Across the rear of a 1000 mm wide base runs a member that also stops a pallet on each side, so it must stand out by about 225 mm at both ends. A pallet may push on a tip with 2 kN, along the base. The member fills the height from 5 to 135 mm above the floor. It must hide two pallet sensors, 36 mm deep, 30 wide and 46 high, centred 552 mm from the middle and 100 mm above the floor; they look forward and fasten from the front by two M4 screws 34 mm apart. Their 4 mm leads leave the side that faces the middle, and enter the base 130 mm from the middle, 112 mm above the floor. One goes into each of 150 stations a year.

A hollow section can be the stop, close the base and shelter the sensors at once, so I saw 1450 mm of 50 × 130 × 4 mm box section in S235. Inside it is 42 mm deep, which takes the 36 mm sensor and keeps its face 10 mm behind the surface that the pallet hits.

Each sensor looks out through a milled window of 31 × 47 mm. Alone, this passes the 30 mm body but not the lead at its side: together they need at least 34 mm, 3 mm more than the window's width. So the window's inner edge has a notch for the lead and its bend, 16 mm deep and 9 mm high, level with the sensor's middle; at the notch's end the beam sees 19 MPa. The sensor's screws go into M4 threads in the rear wall. A 20 mm hole in the front wall passes each lead into the base, and there is a 12 mm hole in the top on each side.

The window is the weakest place. Its inner edge is 188 mm from the tip, so 2 kN gives 377 N m; on the 17 cm³ that remain this is 22 MPa. At the base's side, the full section sees 19 MPa.

Threads and holes are made in a jig before welding, and the beam is powder coated with the base.

The model, in CadQuery:

```python
"""Rear beam. The origin is its middle, 70 mm above the floor; -x points to the base's front, and z up."""

import cadquery as cq

FLOOR_GAP = 5
DECK_Z = 135
DECK_T = 8
STRINGER, STRINGER_Y = (60, 30, 4), 130  # box sections in the base; the sensors' leads run on inside them
BEAM, BEAM_SPAN = (50, 130, 4), 1450  # box section; its ends are the pallet stops
BEAM_HOLE_Y = 190
SENSOR, SENSOR_Y, SENSOR_Z, SENSOR_BOLTS = (36, 30, 46), 552, 100, 34  # it sits inside the beam, 10 behind the face that stops the pallet
LEAD_NOTCH = (16, 9)  # depth and height; the sensor's lead goes in through it, beside the body


def box_section(width, height, wall, length):
    outer = cq.Workplane("XY").box(width, length, height).edges("|Y").fillet(1.5 * wall)
    inner = cq.Workplane("XY").box(width - 2 * wall, length, height - 2 * wall).edges("|Y").fillet(0.5 * wall)
    return outer.cut(inner)


def on_beam(y, z):
    """The points at y and -y, with z from the floor."""
    return [(side * y, z - FLOOR_GAP - BEAM[1] / 2) for side in (-1, 1)]


def sensor_windows(face, depth):
    return (
        face.pushPoints(on_beam(SENSOR_Y, SENSOR_Z))
        .rect(SENSOR[1] + 1, SENSOR[2] + 1)
        .extrude(depth)
        .edges("|X")
        .fillet(4.5)
    )


def lead_notches(face, depth):
    """Their middles lie on the windows' inner edges, so that half of each falls in the window."""
    return (
        face.pushPoints(on_beam(SENSOR_Y - SENSOR[1] / 2 - 0.5, SENSOR_Z))
        .rect(2 * LEAD_NOTCH[0], LEAD_NOTCH[1])
        .extrude(depth)
        .edges("|X")
        .fillet(4)
    )


width, height, wall = BEAM
front = cq.Workplane("YZ", origin=(-width / 2, 0, 0))
back = cq.Workplane("YZ", origin=(width / 2, 0, 0))
top = cq.Workplane("XY", origin=(0, 0, height / 2))

bolts = [p for k in (-1, 1) for p in on_beam(SENSOR_Y, SENSOR_Z + k * SENSOR_BOLTS / 2)]

beam = (
    box_section(*BEAM, BEAM_SPAN)
    .cut(sensor_windows(front, wall))
    .cut(lead_notches(front, wall))
    .copyWorkplane(back)
    .pushPoints(bolts)
    .circle(4 / 2)
    .cutBlind(-wall)
    .copyWorkplane(front)
    .pushPoints(on_beam(STRINGER_Y, DECK_Z - DECK_T - STRINGER[1] / 2))
    .circle(20 / 2)  # the sensor's sleeved lead
    .cutBlind(wall)
    .copyWorkplane(top)
    .pushPoints([(0, -BEAM_HOLE_Y), (0, BEAM_HOLE_Y)])
    .circle(12 / 2)
    .cutBlind(-wall)
)

result = beam
```
